The display and setting keys of a hand-held pipette need a front cover, glued into a shield-shaped recess 51 mm long and 33 mm wide. Heights are from the recess floor, lengths from the top of the handle. A display 24.6 mm long, 26.6 mm wide and 3.1 mm thick lies on the floor, centred at 19.6; a rubber contact strip under it at 9, 14 mm wide, pushes it up, so it must be held down there. A clear domed window, 23 x 25 mm and 1.1 mm thick with 1.5 mm corners, sits flush in the cover, centred at 20.2. From 32.4 onward a 0.8 mm rubber mat covers the floor, and its rim has to be squeezed by 0.15 mm to keep liquid out. Its keys come through the cover: an oval of 14 x 7.4 mm at 43.8, and a curved key on each side between 34.8 and 47.2, from 3 to 12.3 mm off centre. When pressed, the oval rocks by up to 5.7° either way along the handle, and the side keys tip by up to 4° toward their lower ends, all about the mat. The face is wiped with 70% ethanol. We need 5,000 a year.

The cover has to locate a window, clamp a display and seal a mat at once, so it is one ABS injection moulding that carries all three faces.

With the window in place the top is a shallow dome, 8.3 mm above the floor at its crown, with radii of 170 mm along and 45 mm across. The roof is 2.1 mm thick and the skirt about 1 mm. The window's recess is 1.1 mm deep with 0.1 mm of play round it, and leaves a glue ledge 0.9 mm wide.

A 1.2 mm rib comes down to 3.1 mm above the floor, right over the contact strip, and holds the display on it. A second rib at 33.1 crosses the cover and closes the mat's rim on its fourth side. Over the mat the foot is relieved by 0.65 mm, which squeezes the 0.8 mm rubber by 0.15 mm.

Key openings have to clear the keys when pressed, not only at rest: at the height of the roof the oval's ends move by up to 0.8 mm and the side keys' lower ends by 0.5 mm, so with 0.2 mm all round they would foul the cover by 0.6 and 0.3 mm. The oval's opening is therefore 16 mm long and 8 mm wide, and the side openings clear their keys by 0.2 mm at the upper end and 0.6 mm at the lower. Pressed, every key keeps at least 0.1 mm. The bars between the openings are 0.9 mm wide at their narrowest. The outer edge is rounded to 1.6 mm.

The model, in CadQuery:

```python
"""Bezel. x counts from the top of the handle; the recess floor lies at z = 12.5."""

import math
from itertools import accumulate
import cadquery as cq

RIB_T = 1.4
BEZEL = [(3, 0), (3.4, 7), (4.6, 13), (7, 15.5), (13, 16.2), (22, 16.3), (31, 15.5), (39, 13.2), (46, 9.5), (51.3, 4.8), (53.5, 0)]
CROWN_X, CROWN_H, CROWN_R = 26, 20.8, (170, 45)
WINDOW_X, WINDOW_L, WINDOW_W, PANE_T = 20.2, 23, 25, 1.1
ROCKER_X = 43.8
# What the keys sweep at the roof: the oval of 7 x 3.7 rocks both ways, the side keys tip down the handle
ROCKER_WAY = (7.8, 3.8)
SIDE_WAY = [(34.8, 2.8), (35, 12.4), (42.4, 9.8), (47.6, 6.1), (47.6, 5), (40.7, 4.8)]
DECK_H = 12.5
DISPLAY_T = 3.1
PLAY = 0.2
MAT_X = 32.4
MAT_T = 0.8
MAT_PINCH = 0.15
STRIP_X = 9


def mirrored(half):
    """A whole outline from the points of its +y half."""
    return half + [(x, -y) for x, y in reversed(half) if y]


def blocks(places, length, width, z0, z1, taper=0):
    """Ribs of length x width at z0, which narrow by taper down to z1."""
    down = cq.Plane(origin=(0, 0, z0), xDir=(1, 0, 0), normal=(0, 0, -1))
    return cq.Workplane(down).pushPoints(places).rect(length, width).extrude(z0 - z1, taper=taper)


def crown(top, radii, reach, inset=0):
    """All that lies under a dome at the place top, which is curved by two radii: along x and across."""
    steps = [k / 10 for k in range(-10, 11)]
    points = [
        [
            cq.Vector(
                top[0] + x,
                top[1] + y,
                top[2] - inset - x * x / (2 * radii[0]) - y * y / (2 * radii[1]),
            )
            for y in (v * reach[1] for v in steps)
        ]
        for x in (u * reach[0] for u in steps)
    ]
    dome = cq.Face.makeSplineApprox(points, tol=1e-4, minDeg=3, maxDeg=8)
    return cq.Workplane(obj=cq.Solid.extrudeLinear(dome, cq.Vector(0, 0, -30)))


def loop(points, run):
    """A smooth closed curve, which passes the points at the parameters run."""
    way = (points[1] - points[-1]) * (1 / (run[1] + run[-1] - run[-2]))
    edge = cq.Edge.makeSpline(points + points[:1], tangents=[way, way], parameters=run, scale=False)
    return cq.Wire.assembleEdges([edge])


def shield(grow, z0, z1, draft=1):
    """The bezel's outline as a prism from z0, which narrows toward z1 by the draft."""
    points = [cq.Vector(x, y, 0) for x, y in mirrored(BEZEL)]
    outward = [
        cq.Vector(0, 0, 1).cross(points[(k + 1) % len(points)] - points[k - 1]).normalized()
        for k in range(len(points))
    ]
    run = list(accumulate((b - a).Length for a, b in zip(points, points[1:] + points[:1])))
    sections = [
        loop([p + n * g + cq.Vector(0, 0, z) for p, n in zip(points, outward)], [0, *run])
        for z, g in ((z0, grow), (z1, grow - abs(z1 - z0) * math.radians(draft)))
    ]
    return cq.Workplane(obj=cq.Solid.makeLoft(sections))


def panel(inset=0):
    return crown((CROWN_X, 0, CROWN_H), CROWN_R, (35, 20), inset)


def pane(grow):
    return (
        cq.Workplane("XY")
        .center(WINDOW_X, 0)
        .rect(WINDOW_L + 2 * grow, WINDOW_W + 2 * grow)
        .extrude(30)
        .edges("|Z")
        .fillet(1.5 + grow)
    )


def mat_keys(grow):
    """Prisms on the ways of the oval key and the two side keys, wider by grow all round."""
    outline = (
        cq.Workplane("XY")
        .moveTo(*SIDE_WAY[0])
        .lineTo(*SIDE_WAY[1])
        .threePointArc(SIDE_WAY[2], SIDE_WAY[3])
        .lineTo(*SIDE_WAY[4])
        .threePointArc(SIDE_WAY[5], SIDE_WAY[0])
        .wire()
        .val()
    )
    face = cq.Face.makeFromWires(outline)
    rounded = face.fillet2D(0.4, face.Vertices()).outerWire()
    side_key = cq.Workplane("XY").add(rounded).toPending().offset2D(grow).extrude(30)
    rocker = cq.Workplane("XY").center(ROCKER_X, 0).ellipse(ROCKER_WAY[0] + grow, ROCKER_WAY[1] + grow).extrude(30)
    return rocker.union(side_key).union(side_key.mirror("XZ"))


def mat_room():
    """What the key mat's rim, once squeezed, takes from the foot of the bezel."""
    return cq.Workplane("XY", origin=(MAT_X - 0.1, -20, DECK_H - 1)).box(30, 40, 1 + MAT_T - MAT_PINCH, centered=False)


# one clamps the display on its strip, one closes the rim of the mat
ribs = (
    blocks([(STRIP_X - 0.2, 0)], 1.2, 22, 21, DECK_H + DISPLAY_T, taper=0.5)
    .union(blocks([(MAT_X + RIB_T / 2, 0)], RIB_T - 0.1, 34, 21, DECK_H, taper=0.5))
    .intersect(shield(-0.5, DECK_H, 22).intersect(panel(1)))
)

room = shield(-1, DECK_H - 1, 22).intersect(panel(2.1)).faces(">Z").edges().fillet(0.6)

below_window = cq.Workplane("XY", origin=(0, -30, 0)).box(60, 60, 16.2, centered=False)

part = (
    shield(0.05, DECK_H, 22)
    .intersect(panel())
    .faces(">Z")
    .edges()
    .fillet(1.6)
    .cut(room)
    .union(ribs)
    .cut(pane(0.1).cut(panel(PANE_T)))
    .cut(pane(-0.8).cut(below_window))
    .cut(mat_room())
    .cut(mat_keys(PLAY))
)

result = part
```
